- Lower half of a slide box. Holds 25 slides (75 to 76.2 x 25 to 26 x 1 to 1.2 mm) on their long edges, apart, loaded from above, with 3 mm of glass left to grip.
- Heights run from the plane where the lid's rim rests; plan sizes are centred on the box.
- Lid: outside 88 x 141, inside 83.4 x 136.4 at the rim, narrowing upward by 0.5° a side; the rim's inner edge is rounded 0.4. Its long walls can bow. It must carry 2.1 N and pull off below 15 N.
- Slide tops: at most 12.7 up.
- Under the slides: a 64 x 128.5 x 1 liner beside a bare 5 mm strip.
- Box below: four L-shaped corner ridges, 1.5 high, legs 14.5, inner faces 73 x 126 apart.
- Stack load: 23 N on the rim plane, none on glass.
- Lowest point: at most 23 down.
- Wiped with detergent or ethanol; 100,000 a year; tools open in one line.

The ribs, lid fit and feet come in one shot if the base is injection moulded, in ABS for its low shrinkage. A 26 mm slide on a 1 mm liner under a 12.7 mm ceiling puts the floor at least 14.3 mm down; I take 14.7.

Slots 1.8 mm wide and 77 mm between bottoms take every slide, and a short one pushed aside keeps 1.5 mm behind the far rib. The pitch of 5.25 mm keeps leaning slides apart.

The lip rises 7 mm, so a 25 mm slide stands 4.3 mm clear. It has play at the lid's stiff corners and swells 0.4 mm a side into the long walls over their middle 30 mm.

Solid walls would be over 5 mm thick behind the slots and would sink, so a groove 14 mm deep cores them from below. Four feet fit inside the ridges with about 0.3 mm of play a side.

CAD program (CadQuery, mm):

```python
"""Base. z = 0 is its underside; the lid's rim rests at z = SHOULDER_H, from which the brief's heights run."""

from math import radians, tan
import cadquery as cq

LENGTH, WIDTH, CORNER_R, EDGE_R, BLEND_R, ROOT_R = 141, 88, 3, 1, 0.5, 0.3
DRAFT = 1
FINE_DRAFT = 0.5  # inside, and where the lid fits
SHOULDER_H, LIP_H, LIP_R = 16.5, 7, 1.2
RIM_H = SHOULDER_H + LIP_H
ROOM_L, ROOM_W, ROOM_R = 133, 80, 0.8
FLOOR, END_DRAFT = 1.8, 4  # the end walls lean in toward the floor, which makes room to core them
SLOTS, PITCH, MOUTH_W = 25, 5.25, 3.6
RIB_SPAN, RIB_H, RIB_KNEE = 70, 21.5, 6
SLOT_W, SLOT_SPAN, SILL_KNEE, SILL_SLOPE, SLOT_R = 1.8, 77, 12.5, 15, 0.4  # the slots' feet and bottoms
GROOVE_W, GROOVE_H, GROOVE_R, ROOF_R = 2.4, 14, 2.4, 0.5
SKIRT, TRAY_R, TRAY_DRAFT, WEB_T = 1.5, 2, 1.5, 1
LID_WALL = 2.3
SIDE_PLAY, END_PLAY, GRIP, GRIP_L, SWELL_R = 0.2, 0.3, 0.4, 30, 300
TIP_L, TIP_W, LEAD_IN = 135.4, 82.6, 10  # the lip tapers to its top, so that the lid drops on before it grips
RIDGE_INSET, RIDGE_W, RIDGE_H, RIDGE_LEG, RIDGE_R, RIDGE_TOP_R, RIDGE_DRAFT = 5.3, 2.2, 1.5, 14.5, 5, 0.8, 5
FOOT_INSET = RIDGE_INSET + RIDGE_W + 0.2  # the feet drop inside the ridges of the box below


def lean(height, angle):
    """How far a drafted face moves sideways over its height."""
    return height * tan(radians(angle))


def rounded_rect(width, length, radius):
    """A rectangle with round corners."""
    return cq.Sketch().rect(width, length).vertices().fillet(radius)


def drafted_bar(plane, width, z, height, angle):
    """A long bar through an upright plane, this wide at height z and widening upward."""
    foot, top = width / 2, width / 2 + lean(height, angle)
    return (
        cq.Workplane(plane)
        .polyline([(-foot, z), (foot, z), (top, z + height), (-top, z + height)])
        .close()
        .extrude(LENGTH, both=True)
    )


def corner_ridges(inset):
    """Four L-shaped ridges on z = 0, set in from the outline of the box."""
    x, y = WIDTH / 2 - inset, LENGTH / 2 - inset
    radius = RIDGE_R + RIDGE_INSET - inset
    ridge = (
        cq.Workplane("XY")
        .moveTo(x - RIDGE_LEG, y - RIDGE_W)
        .lineTo(x - radius, y - RIDGE_W)
        .tangentArcPoint((x - RIDGE_W, y - radius), relative=False)
        .lineTo(x - RIDGE_W, y - RIDGE_LEG)
        .lineTo(x, y - RIDGE_LEG)
        .lineTo(x, y - radius)
        .tangentArcPoint((x - radius, y), relative=False)
        .lineTo(x - RIDGE_LEG, y)
        .close()
        .extrude(RIDGE_H, taper=RIDGE_DRAFT)
        .faces(">Z").edges().fillet(RIDGE_TOP_R)
    )
    return ridge.mirror("YZ", union=True).mirror("XZ", union=True)


def tapered_block(width, length, radius, z, height, side_draft):
    """A block of this plan at height z that widens upward, by END_DRAFT at its ends."""
    return (
        drafted_bar("XZ", width, z, height, side_draft)
        .intersect(drafted_bar("YZ", length, z, height, END_DRAFT))
        .edges("not(|X or |Y)").fillet(radius)
    )


def rib_blank():
    """One pitch of the right-hand rack, on y = 0: widest at the floor, curving into the wall, bevelled toward both slots."""
    back, tip = ROOM_W / 2 + BLEND_R, RIB_SPAN / 2
    return (
        cq.Workplane("XZ")
        .moveTo(back, FLOOR)
        .lineTo(tip, FLOOR)
        .lineTo(tip + lean(RIB_KNEE - FLOOR, DRAFT), RIB_KNEE)
        .tangentArcPoint((back, RIB_H), relative=False)
        .close()
        .extrude(PITCH / 2, both=True)
        .edges("%CIRCLE").chamfer(MOUTH_W / 2)
    )


def slide_slot():
    """One slot of the right-hand rack, on y = 0, with round corners; its bottom slopes back into the wall at the top."""
    bottom = SLOT_SPAN / 2
    knee = bottom + lean(SILL_KNEE - FLOOR, FINE_DRAFT)
    return (
        cq.Workplane("XZ")
        .polyline([(0, FLOOR), (bottom, FLOOR), (knee, SILL_KNEE),
                   (knee + lean(RIM_H - SILL_KNEE, SILL_SLOPE), RIM_H), (0, RIM_H)])
        .close()
        .extrude(PITCH, both=True)
        .intersect(drafted_bar("YZ", SLOT_W, FLOOR, RIM_H - FLOOR, FINE_DRAFT))
        .edges().filter(lambda e: e.Center().x > 1 and e.Center().z < RIM_H - 1)
        .fillet(SLOT_R)
    )


def slide_room():
    """The room between the two racks; their first and last ribs merge with the end walls."""
    block, slot = tapered_block(ROOM_W, ROOM_L, ROOM_R, RIM_H, FLOOR - RIM_H, FINE_DRAFT), slide_slot()
    rib = (
        rib_blank()
        .cut(slot.translate((0, -PITCH / 2, 0)))
        .cut(slot.translate((0, PITCH / 2, 0)))
    )
    pair = rib.mirror("YZ", union=True).val()
    ribs = (
        cq.Workplane("XY")
        .rarray(PITCH, PITCH, 1, SLOTS + 1)
        .eachpoint(lambda loc: pair.moved(loc))
    )
    return block.faces("<Z").edges().fillet(BLEND_R).cut(ribs)


def wall_groove():
    """The groove round the underside, in two halves: drafted on all faces, with a round roof, and leaving the corners stout."""
    width, length = (size - 2 * (lean(SHOULDER_H, DRAFT) + SKIRT) for size in (WIDTH, LENGTH))
    tray = tapered_block(width - 2 * GROOVE_W, length - 2 * GROOVE_W, TRAY_R, 0, GROOVE_H, TRAY_DRAFT)
    web = drafted_bar("XZ", WEB_T, 0, GROOVE_H, FINE_DRAFT)

    def is_roof_or_web_corner(edge):
        c = edge.Center()
        return c.z > GROOVE_H - 0.01 or (abs(c.x) < WEB_T and 1 < c.z < GROOVE_H - 1)

    return (
        cq.Workplane("XY")
        .placeSketch(rounded_rect(width, length, GROOVE_R))
        .extrude(GROOVE_H, taper=DRAFT)
        .cut(tray)
        .cut(web)
        .edges().filter(is_roof_or_web_corner)
        .fillet(ROOF_R)
    )


def lid_lip():
    """The lip: inside the lid's skirt at the corners, proud of it along the sides, and tapered at the top."""
    side, end = WIDTH / 2 - LID_WALL, LENGTH / 2 - LID_WALL - END_PLAY
    half = [(side - SIDE_PLAY, -end), (side + GRIP, -GRIP_L / 2), (side + GRIP, GRIP_L / 2), (side - SIDE_PLAY, end)]
    outline = (
        cq.Sketch()
        .polygon([*half, *[(-x, -y) for x, y in half], half[0]])
        .vertices(">Y or <Y").fillet(LIP_R)
        .reset()
        .vertices(">X or <X").fillet(SWELL_R)
        .reset()
    )
    shoulder = (0, 0, SHOULDER_H)
    spread = lean(LIP_H, LEAD_IN)
    tip = (
        cq.Workplane("XY", origin=shoulder)
        .placeSketch(rounded_rect(TIP_W + 2 * spread, TIP_L + 2 * spread, LIP_R + spread))
        .extrude(LIP_H, taper=LEAD_IN)
    )
    return (
        cq.Workplane("XY", origin=shoulder)
        .placeSketch(outline)
        .extrude(LIP_H, taper=FINE_DRAFT)
        .intersect(tip)
    )


lip, room, groove, feet = lid_lip(), slide_room(), wall_groove(), corner_ridges(FOOT_INSET)

# Body, with the lip that takes the lid
lip_root = cq.selectors.BoxSelector(
    (1 - WIDTH / 2, 1 - LENGTH / 2, SHOULDER_H - 0.1),
    (WIDTH / 2 - 1, LENGTH / 2 - 1, SHOULDER_H + 0.1),
    boundingbox=True,
)
base = (
    cq.Workplane(cq.Plane((0, 0, SHOULDER_H), (1, 0, 0), (0, 0, -1)))
    .placeSketch(rounded_rect(WIDTH, LENGTH, CORNER_R))
    .extrude(SHOULDER_H, taper=DRAFT)
    .faces("<Z").edges().fillet(EDGE_R)
    .union(lip)
    .edges(lip_root).fillet(ROOT_R)
)

# Feet, groove and room
base = (
    base.union(feet.mirror("XY"))
    .cut(groove)
    .cut(room)
    .faces(">Z").edges().fillet(BLEND_R)
)

result = base
```
